Each arm of a spraying drone folds at its root. This part joins the arm tube to the hinge. Datum: the hinge axis (z), the arm's axis (x) and the point where they cross.

- Hinge: a 12 mm bolt between fixed lugs whose inner faces are 58 mm apart. Bought bushes, 14 mm outside, 7 mm long with a 1 mm flange, go in this part. It swings 117 degrees.
- Arm: carbon tube, 50 mm outside, 46 mm inside.
- Stop: a fixed 8 mm pin parallel to the hinge at x = 0, y = −38.
- Latch lever: turns on an M6 screw at x = 32, y = −38 and needs 43 mm between its supports. It pulls up to 400 N.
- A 14 mm cable loom and a 10 mm hose pass into the tube.
- Load: 240 N of lift, 742 mm out, doubled in a pull-up. On front arms it also presses this part on the stop pin with 55 N m, doubled likewise.
- Outdoors, wet.
- 120,000 a year.

Lift bends the joint with 240 × 0.742 = 178 N m, so the hinge lugs should sit as far apart as the fixed ones allow. They are 6.4 mm thick, and with the bush flanges they leave 0.1 mm on each side. With the stop's reaction, one lug takes 4.3 kN, or 8.6 kN in a pull-up: 59 MPa over the 147 mm² beside the bush.

At this volume the piece is die-cast in A380. The lugs are then milled, the sleeve bored and the bush seats reamed in line, because a cast surface wouldn't hold those fits.

The tube sits 70 mm deep in a 50.2 mm bore, bonded, with an M5 screw in a rib above and below. A 39 mm opening lets loom and hose through.

The lugs run out to heels with round notches that bed on the stop pin. Doubled, 55 N m makes 2.9 kN there, 32 MPa on the two heels. The same lugs carry the lever's pivot.

CAD program (build123d, mm):

```python
"""Arm socket."""

import math
from collections import namedtuple
from build123d import *

def tan(degrees):
    return math.tan(math.radians(degrees))


LEAD_IN = 0.8  # chamfer at the mouths of sleeves and the ends of seats
TUBE_D = 50
TUBE_BORE = 50.2
BUSH_D = 14
SOCKET_IN, SOCKET_OUT, SOCKET_FACED, SOCKET_FLANGE, SOCKET_FLOOR, SOCKET_END = 21.5, 27.9, 46, 48, 53, 123
CATCH_Y = -38
CATCH_D = 8
LATCH_X = 32
HEEL_X = 2
CUT, KEEP = Mode.SUBTRACT, Mode.INTERSECT
OVER = Rot(180, 0, 0)
ALONG_X = Plane.YZ
Bore = namedtuple("Bore", "place d depth kind pitch lead", defaults=["drill", None, 0])  # kind: drill, ream, tap (through) or blind (tapped); lead: chamfer
PITCH = {3: 0.5, 4: 0.7, 5: 0.8, 6: 1, 8: 1.25, 10: 1.5}


def outline(points, r=0):
    """A polygon with rounded corners; a third number on a point is its own radius."""
    with BuildSketch() as sketch:
        Polygon(*[p[:2] for p in points], align=None)
        for p in points:
            if radius := p[2] if len(p) > 2 else r:
                fillet(sketch.vertices().sort_by_distance((*p[:2], 0))[0], radius)
    return sketch.sketch


def oblong(wide, high, r=0, at=((0, 0),)):
    with BuildSketch() as sketch:
        with Locations(*at):
            RectangleRounded(wide, high, r) if r else Rectangle(wide, high)
    return sketch.sketch


def pad(sketch, start, stop, draft=0, on=Plane.XY, mode=Mode.ADD):
    """Extrudes a sketch from start to stop along the plane's normal; it narrows by draft on the way."""
    solids = []
    for face in sketch.faces():
        solid = Solid.extrude(Pos(0, 0, start) * face, (0, 0, stop - start))
        if draft:
            sides = [f for f in solid.faces() if abs(f.normal_at().Z) < 0.5]
            solid = solid.draft(sides, Plane((0, 0, start), z_dir=(0, 0, stop - start)), draft)
        solids.append(on * solid)
    return add(solids, mode=mode)


def posts(spots, d, start, stop, draft=0, on=Plane.XY, mode=Mode.ADD):
    """Round bosses or holes of diameter d at start; they narrow by draft toward stop."""
    high, solids = abs(stop - start), []
    for spot in spots:
        base = Plane((*spot, start), z_dir=(0, 0, stop - start))
        solids.append(on * (Solid.make_cone(d / 2, d / 2 - high * tan(draft), high, base) if draft else Solid.make_cylinder(d / 2, high, base)))
    return add(solids, mode=mode)


def post(d, start, stop, draft=0, on=Plane.XY, mode=Mode.ADD):
    return posts([(0, 0)], d, start, stop, draft, on, mode)


def block(xs, ys, zs, mode=Mode.ADD):
    return add(Solid.make_box(*(abs(b - a) for a, b in (xs, ys, zs)), Plane((min(xs), min(ys), min(zs)))), mode=mode)


def drilled(bores):
    """Cuts machined holes. A blind thread has its core hole three pitches deeper."""
    tools = []
    for place, d, depth, kind, _, lead in bores:
        tools.append(place * Solid.make_cylinder(d / 2, depth + 1, Plane((0, 0, -depth))))
        if lead:
            tools.append(place * Solid.make_cone(d / 2 - 0.1, d / 2 + lead + 0.1, lead + 0.2, Plane((0, 0, -lead - 0.1))))
        if kind == "blind":
            tools.append(place * Solid.make_cylinder((d - PITCH[d]) / 2, 3 * PITCH[d] + 1, Plane((0, 0, -depth - 3 * PITCH[d]))))
    add(tools, mode=CUT)


def fork(plan, section):
    """Two lugs, above and below z = 0: their plan, and the upper one's section in x and z."""
    with BuildPart() as lugs:
        pad(outline(plan), 0, 100)
        pad(outline(section), -100, 100, on=Plane.XZ, mode=KEEP)
        mirror(about=Plane.XY)
    return lugs.part


def tube_sleeve(floor, mouth):
    """The cast sleeve that takes an end of the arm tube, along x, with a screw rib above and below."""
    post(TUBE_D + 7, mouth, floor, -0.75, on=ALONG_X)
    pad(oblong(11, TUBE_D + 12, 1.5), mouth, floor, -0.75, on=ALONG_X)
    post(TUBE_BORE - 0.6, mouth, floor, 1.2, on=ALONG_X, mode=CUT)
    post(TUBE_BORE + 2 * LEAD_IN, mouth, mouth + math.copysign(2, floor - mouth), 45, on=ALONG_X, mode=CUT)


def tube_screws(mouth, back):
    """The two screws that pin the tube in a sleeve."""
    return [turn * Pos(mouth + back, 0, TUBE_D / 2 + 6 + (abs(back) + 4) * tan(0.75)) for turn in (Location(), OVER)]


SOCKET_SCREWS = tube_screws(SOCKET_END, -30)


def blank_arm_socket():
    heel, side = HEEL_X, CATCH_Y - 8
    with BuildPart() as part:
        flange = [(31, 33, 9), (-24, 33, 4), (-30, 29.5), (side, 29.5), (side, 19.5), (-31, 19.5)]
        pad(outline(flange + [(p[0], -p[1], *p[2:]) for p in reversed(flange)], 1), SOCKET_FLANGE, SOCKET_FLOOR, 2.5, on=ALONG_X)
        add(fork([(SOCKET_FLANGE, 27), (-17, 13, 14), (-17, -14, 14), (heel, -21, 3), (heel, side + 1.8, 2), (SOCKET_FLANGE, side + 1)],
                 [(-18, SOCKET_IN - 0.3), (SOCKET_FLANGE, SOCKET_IN - 1.3), (SOCKET_FLANGE, SOCKET_OUT + 1.1), (-18, SOCKET_OUT + 0.3)]))
        posts([(-0.05, CATCH_Y)], CATCH_D + 0.1, -40, 40, mode=CUT)  # the heels bed on the catch pin
        tube_sleeve(SOCKET_FLOOR, SOCKET_END)
        post(39, SOCKET_FLOOR, SOCKET_FLANGE, 4, on=ALONG_X, mode=CUT)
    return part.part


def bores_arm_socket():
    return [Bore(Pos(0, 0, SOCKET_OUT), BUSH_D, 2 * SOCKET_OUT, "ream", lead=0.5), Bore(Pos(LATCH_X, CATCH_Y, SOCKET_OUT), 6.1, 2 * SOCKET_OUT, "ream"),
            *(Bore(screw, 5, 8, "tap") for screw in SOCKET_SCREWS)]


with BuildPart() as part:
    add(blank_arm_socket())
    block((-30, SOCKET_FACED), (-60, 60), (-SOCKET_IN, SOCKET_IN), CUT)
    for up in (1, -1):
        block((-30, SOCKET_FACED), (-60, 60), (up * SOCKET_OUT, up * 50), CUT)
    post(TUBE_BORE, SOCKET_FLOOR, SOCKET_END, on=ALONG_X, mode=CUT)
    drilled(bores_arm_socket())

result = part.part
```
